The relay box of a switchgear panel has floor, back and roof in one sheet, folded at 2 mm inside radius and 399 mm wide; this part is welded to it and adds both sides and the frame for the door, in the 456 mm height and 343 mm depth between them. From the middle of the box's underside, the hinges' 6 mm pegs sit 186 mm to the left at heights of 44, 62, 396 and 414 mm, the lock's cam swings to 186 mm on the right at 229 mm and must catch behind the frame, and wires pass one or both sides through 40 mm round, 70 mm up and 275 mm behind the front. The door weighs 4 kg, its wires are tied 90 mm left of the middle above the opening, a 300 mm rail of devices is reached from the front, and 300 are needed a year for damp rooms.

Frame and sides are one U of 2 mm DC01 sheet, laser cut and folded, because 300 a year don't repay a press tool. Powder coating protects it in damp rooms.

The opening is 344 x 410 mm, so the 300 mm rail and its devices can be reached through it. It leaves 27.5 mm of frame at each side. On the right the cam reaches 186 - 172 = 14 mm behind that strip; on the left the strip takes the hinges.

The door pulls on the upper hinge with only 40 N x 186 / 352 = 21 N, so plain sheet is enough there.

A slot of 8 x 3 mm above the opening takes the tie for the door's wires. Both sides have the 40 mm hole, so one part serves every box of this width; at the end of the row a snap-in plug shuts the hole that has no wires. The rear corners are cut off by 2 mm, or they would foul the bends of the floor and roof.

The model, in build123d:

```python
"""Narrow box front. Door frame and both sides.
x = 0 is the box's middle and z = 0 its underside; y = 0 lies 25 mm ahead of the frame's front."""

import math
from build123d import *

NARROW_W = 400
ROW_H = 2050
SHEET = 2  # bent at an inside radius of one thickness
FRAME_Y = 25
FRAME_H = 1590
BOX_H = ROW_H - FRAME_H
DOOR_Z = 1819
BOX_D = 370
BUS_HOLE = (300, 70)
HINGE_IN = 14
HINGE_UP = 176
LOOP_TIE_IN = 110
LINTEL_H = 25
RIVET_D, RIVET_Z = 6, (-9, 9)  # cast on the hinges
CUT = Mode.SUBTRACT


def front(y):
    """Sketches on it are in (u, z); a negative amount extrudes backward."""
    return Plane.XZ.offset(-y)


def side(x):
    return Plane.YZ.offset(x)


def level(z):
    return Plane.XY.offset(z)


def discs(d, *places, mode=Mode.ADD):
    with Locations(*(places or [(0, 0)])):
        Circle(d / 2, mode=mode)


def pads(w, h, *places, r=0, mode=Mode.ADD):
    with Locations(*(places or [(0, 0)])):
        RectangleRounded(w, h, r, mode=mode) if r else Rectangle(w, h, mode=mode)


def band(points, t, radius, aside=0):
    """A face of width t along a line whose corners have that radius, or aside from it."""
    line, faces = [Vector(*p) for p in points], []
    ways = [(b - a).normalized() for a, b in zip(line, line[1:])]
    lefts = [Vector(-w.Y, w.X) for w in ways]
    for shift in (aside + t / 2, aside - t / 2):
        start = here = line[0] + lefts[0] * shift
        edges = []
        for k, corner in enumerate(line[1:-1]):
            hand = math.copysign(1, ways[k].cross(ways[k + 1]).Z)
            setback = radius * math.tan(math.radians(ways[k].get_angle(ways[k + 1])) / 2)
            centre = corner - ways[k] * setback + lefts[k] * (hand * radius)
            arc = [centre + n.normalized() * (shift - hand * radius) for n in (lefts[k], lefts[k] + lefts[k + 1], lefts[k + 1])]
            edges += [Edge.make_line(here, arc[0]), Edge.make_three_point_arc(*arc)]
            here = arc[2]
        end = line[-1] + lefts[-1] * shift
        faces.append((start, end, edges + [Edge.make_line(here, end)]))
    (a0, a1, left), (b0, b1, right) = faces
    return Face(Wire([*left, Edge.make_line(a1, b1), *right, Edge.make_line(b0, a0)]))


def folded(points, t, r=None):
    """The section of a sheet of thickness t, bent along this centre line at the inside radius r."""
    add(band(points, t, (r or t) + t / 2))


w = NARROW_W

half = w / 2 - 1.5
with BuildPart() as frame:
    with BuildSketch(level(SHEET)):
        folded([(-half, BOX_D - SHEET), (-half, FRAME_Y + 1), (half, FRAME_Y + 1), (half, BOX_D - SHEET)], SHEET)
    extrude(amount=BOX_H - 2 * SHEET)
    chamfer(frame.edges().filter_by(Axis.X).group_by(Axis.Y)[-1], SHEET)
    with BuildSketch(front(FRAME_Y)):
        pads(w - 56, BOX_H - 2 * LINTEL_H, (0, BOX_H / 2), r=6)
        pads(8, 3, (LOOP_TIE_IN - w / 2, BOX_H - LINTEL_H / 2), r=1)
        discs(RIVET_D + 0.2, *[(HINGE_IN - w / 2, DOOR_Z - FRAME_H + s * HINGE_UP + z) for s in (-1, 1) for z in RIVET_Z])
    extrude(amount=-SHEET, mode=CUT)
    with BuildSketch(side(0)):
        discs(40, BUS_HOLE)  # control bus from box to box
    extrude(amount=w, both=True, mode=CUT)

result = frame.part
```
